This piece roofs a drone's battery bay and caps its four arm hinges. Datum: craft centre, x left, y aft, z above ground, mm.
- Lower shell: rim at z 34, y −87 to 57. Hinge posts, 5 across, at (±51, ±62.5), tops at z 34.5, take 1.7 screws from above.
- Arms: open 37.5° from the cross axis, fold 130° inward. A 35° ridge, 6.5 from the post, tip at z 34.5, pushes up with 19 N and must hold both ends. Rotors lift 1.4 N, 48.5 out.
- Top shell: sits at z 37, y −87 to 62; 3.6 bosses, screwed from below, at (±28, −62), (±28.3, −27.5), (±19.8, 46) end at z 36.2.
- Main board: underside z 39.7, screws (±12, −27), (±12, 37). Its switch is pressed from above at (0, 18).
- Battery plug: dropped into the lower shell at (7.5, −29.8), top z 31.1; hold it down.
- Battery: enters from the tail, 31 wide, top z 35.5, but 33.7 beyond x 12.2; refuse it inverted. Its 10.4 wide barb catches at y 56.
- Arm wires rise at x ±18.6, y −12 and 21.

60,000 yearly.

The hinges set the shape. Lift bends each one by 1.4 x 48.5 = 68 N mm, so the deck must hold the tops of the posts. It becomes a shallow tray with a 1.1 mm roof, a skirt down to z 34 and four cupped stubs. Each post enters a seat 0.5 mm deep, with 1.0 mm of plastic under the screw head.

Beside each seat are two notches with 35° flanks, one for each end of the fold. The ridge rests halfway up a flank, so it keeps pressing the arm on its stop. The notch is 0.5 mm deeper than the ridge needs, which takes up wear.

At the tail the skirt is cut away for the battery only as far as x 12.5. What remains passes the stepped edge and blocks an inverted pack. A window in the roof catches the barb, and slots let the wires up.

ABS, injection moulded, suits 60,000 a year. Every recess opens up or down, so the mould needs no side core.

The part in build123d (millimetres):

```python
"""Deck."""

import math
from functools import cache
from build123d import *

WALL = 1.0
DRAFT = 1.5
PIN_DRAFT = 0.6  # on posts, ribs and cores
PLAY = 0.2
SEAM_Z = 34  # between lower shell and deck
DECK_Z, DECK_WALL = 37, 1.1
NOSE_Y, REAR_Y = -86.8, 57.3
HEAD = [(0, NOSE_Y, 200), (21.1, -86.2, 1.5), (30.1, -75, 3), (31.8, -69, 6), (34, -45, 150), (34.7, -25.3, 1.5)]
HULL = [*HEAD, (25.4, -16.4, 7), (23.6, 22, 300), (22.4, 49.5, 5), (18.9, 55.5, 2), (17.7, 60.2, 1.5), (0, 61.6, 100)]
SHOULDER = [(0, 45), (32, 45), (32, REAR_Y), (0, REAR_Y)]
SHOULDER_SEAM = (27.7, 45, 1, 30, 0.5)  # x, y, width, length, depth
BUTTON_Y = 18
PIVOT_X, PIVOT_Y = 51, 62.5
ARM_ANGLE = 37.5  # from the cross axis
FOLD = 130
STUB_R, STUB_L, STUB_FLARE, STUB_EDGE = 9.2, 48, 3, 1.2
POST_D = 5
POST_SPIGOT = 0.5
PIVOT_SCREW_Z = 35.5
DETENT_R, DETENT_RISE, DETENT_ANGLE, DETENT_SPARE = 6.5, 0.5, 35, 0.5  # spare: how much further it can rise to take up play and wear
NOSE_L = 2.8
NOSE_FLAT = 0.6
DETENT_TOP = SEAM_Z + DETENT_RISE
CORNERS = {"front left": (1, -1, 62, (121, 36)), "front right": (-1, -1, 111, (51, 50)),
           "rear left": (1, 1, 159, (-10.5, -50)), "rear right": (-1, 1, 153, (21, 7))}
SMALL_PILOT = 1.1
SMALL_BOSS = 3.2
LARGE_HOLE = 1.9
LARGE_BORE = 3.6
LARGE_BOSS = 3.6
SHELL_SCREWS = [(28, -62, 40.6), (28.3, -27.5, 44.6), (19.8, 46, 40.6)]  # x, y, top of the pilot
SPIGOT = 0.8
BOARD_REAR = 40
BOARD_Z = 39.7
BOARD_SCREWS = [(12, -27), (12, 37)]
MOTOR_SOCKET_Y = {-1: -15, 1: 24}
RISER_X, RISER_W, RISER_L, RISER_SHIFT = 18.6, 3.2, 14, 3.4  # where an arm's plugs and wires come up through the deck
PACK_W = 31
PACK_FRONT = -28
PACK_LOW = 17.5
PACK_PLAY = 0.3
TRAY_WALL = 1.1
KEY_X = 12.2
CELL_T = 6.6
LATCH_W = 15.4
BARB_Y = 56
BARB_PLAY = 0.4
PACK_BOARD_T = 1.0
PACK_BOARD_Z = PACK_LOW + TRAY_WALL + CELL_T - PACK_BOARD_T / 2  # between the tabs of the two cells
PACK_BOARD_TOP = PACK_BOARD_Z + PACK_BOARD_T
CONTACT_X = 7.5
CONTACT_H = 4.4
CONTACT_Z = PACK_BOARD_TOP + CONTACT_H / 2
BULKHEAD_Y = PACK_FRONT - 1.8


def slope(angle):
    return math.tan(math.radians(angle))


def whole(half):
    """An outline from its left half."""
    return [*half, *[(-c[0], *c[1:]) for c in reversed(half) if c[0]]]


def pairs(places):
    return [(side * p[0], *p[1:]) for p in places for side in (1, -1)]


def oblong(x0, x1, y0, y1, radius=None):
    return [(x, y, radius) if radius else (x, y) for x, y in ((x0, y0), (x1, y0), (x1, y1), (x0, y1))]


def patch(x, y, width, length, radius=None):
    return oblong(x - width / 2, x + width / 2, y - length / 2, y + length / 2, radius)


def outline(corners, z=0, inset=0):
    """A closed line at height z, anticlockwise through the corners, moved inward by inset."""
    bends = []
    for before, here, after in zip(corners[-1:] + corners[:-1], corners, corners[1:] + corners[:1]):
        point = Vector(*here[:2], z)
        come, go = (point - Vector(*before[:2], z)).normalized(), (Vector(*after[:2], z) - point).normalized()
        turn = math.atan2(come.cross(go).Z, come.dot(go))
        if abs(turn) < 1e-6:
            continue
        inward = Vector(0, 0, 1).cross(come + go).normalized()
        point += inward * inset / math.cos(turn / 2)
        radius = max(here[2] - math.copysign(1, turn) * inset, 0.3) if len(here) > 2 else 0
        run, rise = radius * math.tan(abs(turn) / 2), radius / math.cos(turn / 2) - radius
        bends.append((point - come * run, point + inward * math.copysign(rise, turn), point + go * run))
    edges = []
    for bend, following in zip(bends, bends[1:] + bends[:1]):
        if (bend[0] - bend[2]).length > 1e-6:
            edges.append(Edge.make_three_point_arc(*bend))
        if (bend[2] - following[0]).length > 1e-6:
            edges.append(Edge.make_line(bend[2], following[0]))
    return Wire(edges)


def tiers(corners, *levels):
    """A solid through that outline at each (z, inset)."""
    return Solid.make_loft([outline(corners, z, inset) for z, inset in sorted(levels)], ruled=True)


def rib(corners, foot, tip, draft=PIN_DRAFT, inset=0):
    """The outline at foot, narrowing toward tip; a negative draft widens it."""
    return tiers(corners, (foot, inset), (tip, inset + abs(tip - foot) * slope(draft)))


def pin(at, d, foot, tip, draft=PIN_DRAFT):
    """A round post or core of diameter d at foot, narrowing toward tip."""
    height, plane = abs(tip - foot), Plane((*at[:2], foot), x_dir=(1, 0, 0), z_dir=(0, 0, tip - foot))
    if not draft:
        return Solid.make_cylinder(d / 2, height, plane)
    return Solid.make_cone(d / 2, d / 2 - height * slope(draft), height, plane)


def brick(x0, x1, y0, y1, z0, z1):
    return Solid.make_box(abs(x1 - x0), abs(y1 - y0), abs(z1 - z0), Plane((min(x0, x1), min(y0, y1), min(z0, z1))))


def dish(corners, rim, floor, edge, wall=0, draft=DRAFT):
    """A drafted tray from rim to floor with a chamfered edge. With wall: the room in it, which runs out past the rim."""
    way, lean = math.copysign(1, rim - floor), slope(draft)
    past, knee = (0.4 + wall) * bool(wall), edge + wall * slope(22.5) if edge else wall
    side = wall + (abs(rim - floor) - knee) * lean
    levels = [(rim + way * past, wall - past * lean), (floor + way * knee, side)]
    return tiers(corners, *levels, *[(floor + way * wall, side + knee - wall)] * bool(edge))


def fused(*solids):
    return solids[0].fuse(*solids[1:])


def sides(*solids):
    return [*solids, *[s.mirror(Plane.YZ) for s in solids]]


def hinge_place(side, end):
    return Pos(side * PIVOT_X, end * PIVOT_Y) * Rot(Z=end * (90 - side * (90 - ARM_ANGLE)))


def at_hinges(*solids):
    """Features drawn for an arm that points along +x and folds clockwise seen from above, at all four hinges; mirrored where the arm folds the other way."""
    return [hinge_place(side, end) * (s if side == end else s.mirror(Plane.XZ)) for side, end, *_ in CORNERS.values() for s in solids]


def polar(radius, angle):
    return radius * math.cos(math.radians(angle)), radius * math.sin(math.radians(angle))


def cam(profile, inner, outer):
    """A face cam about a hinge: the profile (y, z) holds at the detent's radius, and runs along radial lines."""
    return Solid.make_loft([Wire.make_polygon([(x, y * x / DETENT_R, z) for y, z in profile]) for x in (inner, outer)], ruled=True)


def detent_flank(z):
    """Half the width of the detent's ridge at that height."""
    return NOSE_FLAT / 2 + (DETENT_TOP - z) / slope(DETENT_ANGLE)


def riser_y(end):
    return MOTOR_SOCKET_Y[end] - end * RISER_SHIFT


STUB = [(STUB_R, -STUB_R * slope(45 - STUB_FLARE / 2), STUB_R), (STUB_R, STUB_R, STUB_R), (-STUB_L, STUB_R),
        (-STUB_L, -STUB_R / math.cos(math.radians(STUB_FLARE)) - STUB_L * slope(STUB_FLARE))]


@cache
def deck_skin(wall=0):
    return fused(dish(whole(HULL), SEAM_Z, DECK_Z, 0, wall), dish(whole(SHOULDER), SEAM_Z, DECK_Z, STUB_EDGE, wall),
                 *at_hinges(dish(STUB, SEAM_Z, DECK_Z, STUB_EDGE, wall)))


def deck_bores():
    """Counterbores from above, for the pivot screws and for the top shell's bosses."""
    return [*at_hinges(pin((0, 0), LARGE_BORE - 0.1, PIVOT_SCREW_Z, DECK_Z + 1, 0)),
            *[pin(at, LARGE_BOSS + PLAY, DECK_Z - SPIGOT, DECK_Z + 1, 0) for at in pairs(SHELL_SCREWS)]]


def deck_pilots():
    return [pin(at, SMALL_PILOT, BOARD_Z, DECK_Z - DECK_WALL, 0) for at in pairs(BOARD_SCREWS)]


def deck_gate():
    """The battery's way through the deck's skirt. What is left of the skirt on the left stops a pack that is upside down."""
    return brick(-PACK_W / 2 - PACK_PLAY - 0.1, KEY_X + PACK_PLAY, REAR_Y - 7, REAR_Y + 9, SEAM_Z - 1, DECK_Z - DECK_WALL)


def detent_ramps():
    """At both ends of the fold the pin stands halfway up a ramp, which presses the arm on against its stop."""
    low, high = SEAM_Z - DETENT_RISE, DETENT_TOP + DETENT_SPARE
    notch = cam([(-detent_flank(low) - 0.01, low), (DETENT_R / 2, low), (DETENT_R / 2, high), (-detent_flank(high) - 0.01, high)], DETENT_R - 2.4, STUB_R)
    return [notch & pin((0, 0), 2 * (STUB_R - WALL), low, high, 0), Rot(Z=-FOLD) * notch.mirror(Plane.XZ)]


@cache
def make_deck():
    under = DECK_Z - DECK_WALL
    with BuildPart() as lip:  # locates the top shell
        add(rib(whole(HULL), DECK_Z, DECK_Z + 0.7, 0, WALL + PLAY))
        add(rib(whole(HULL), DECK_Z, DECK_Z + 0.7, 0, 2 * WALL + PLAY), mode=Mode.SUBTRACT)
        add(brick(-40, 40, BOARD_REAR, REAR_Y + 9, DECK_Z, BOARD_Z), mode=Mode.SUBTRACT)
    with BuildPart() as land:  # the half on which a hinge's detent runs, and the post's seat
        add(rib(oblong(-STUB_R - 0.4, STUB_R, -STUB_R, STUB_R, STUB_R), SEAM_Z, under + 0.1, 0, 0.6))
        split(bisect_by=Plane((0, 0, 0), z_dir=(*polar(1, -FOLD / 2), 0)))
        add(pin((0, 0), 2 * DETENT_R - NOSE_L - 0.5, SEAM_Z, under + 0.1, 0), mode=Mode.SUBTRACT)
        add(pin((0, 0), POST_D + 2 * DECK_WALL, SEAM_Z, under + 0.1, 0))
    with BuildPart() as deck:
        add(deck_skin())
        add(deck_skin(DECK_WALL), mode=Mode.SUBTRACT)
        add([lip.part, *at_hinges(land.part)])
        seat = fused(pin((0, 0), POST_D, SEAM_Z, SEAM_Z + POST_SPIGOT, 0), pin((0, 0), POST_D + 0.6, SEAM_Z, SEAM_Z + 0.3, 45))
        add(at_hinges(*detent_ramps(), seat, pin((0, 0), LARGE_HOLE, SEAM_Z, DECK_Z, 0)), mode=Mode.SUBTRACT)
        # screw bosses, board posts, a prop under the board's switch and a finger on the battery plug
        add([pin(at, LARGE_BORE + 2 * WALL, SEAM_Z, under, 0) for at in pairs(SHELL_SCREWS)])
        add([pin(at, SMALL_BOSS, BOARD_Z, DECK_Z, -DRAFT) for at in pairs(BOARD_SCREWS)])
        add(rib(patch(0, BUTTON_Y + 2, 1.2, 3), BOARD_Z, DECK_Z, -PIN_DRAFT))
        add(rib(patch(CONTACT_X, BULKHEAD_Y, 5, WALL), CONTACT_Z + CONTACT_H / 2 + WALL, under, -PIN_DRAFT))
        add([*deck_bores(), *deck_pilots(), *[pin(at, LARGE_HOLE, SEAM_Z, DECK_Z, 0) for at in pairs(SHELL_SCREWS)]], mode=Mode.SUBTRACT)
        add(brick(KEY_X + PACK_PLAY, KEY_X + PACK_PLAY + DECK_WALL, REAR_Y - 6, REAR_Y + 2.6, SEAM_Z, under))  # backs the battery's key
        add(deck_gate(), mode=Mode.SUBTRACT)
        with BuildSketch(Plane.XY.offset(under)):  # windows for air, wires and the latch
            add(Face(outline(whole([(0, -82.5), (18, -82.5, 2), (25, -74, 2), (24, -64, 2), (0, -64)]))))
            add(Face(outline(whole([(0, -60), (23, -60, 2), (28, -53, 3), (28, -33, 3), (0, -33)]))))
            with Locations((0, -5)):
                RectangleRounded(22, 38, 5)
            with Locations((0, 34)):
                RectangleRounded(17, 18, 5)
            with Locations(*pairs([(RISER_X, riser_y(end)) for end in (-1, 1)])):
                RectangleRounded(RISER_W, RISER_L, 1.2)
            with Locations((0, BARB_Y + BARB_PLAY - 3)):
                Rectangle(LATCH_W - 4, 6)
        extrude(amount=DECK_WALL, mode=Mode.SUBTRACT)
        x, y, width, length, depth = SHOULDER_SEAM
        add(sides(brick(x - width / 2 - WALL, x + width / 2 + WALL, y - 11.5, y + 11.5, under - depth, under)))
        add(sides(brick(x - width / 2, x + width / 2, y - length / 2, y + length / 2, DECK_Z - depth, DECK_Z)), mode=Mode.SUBTRACT)
    return deck.part


result = make_deck()
```
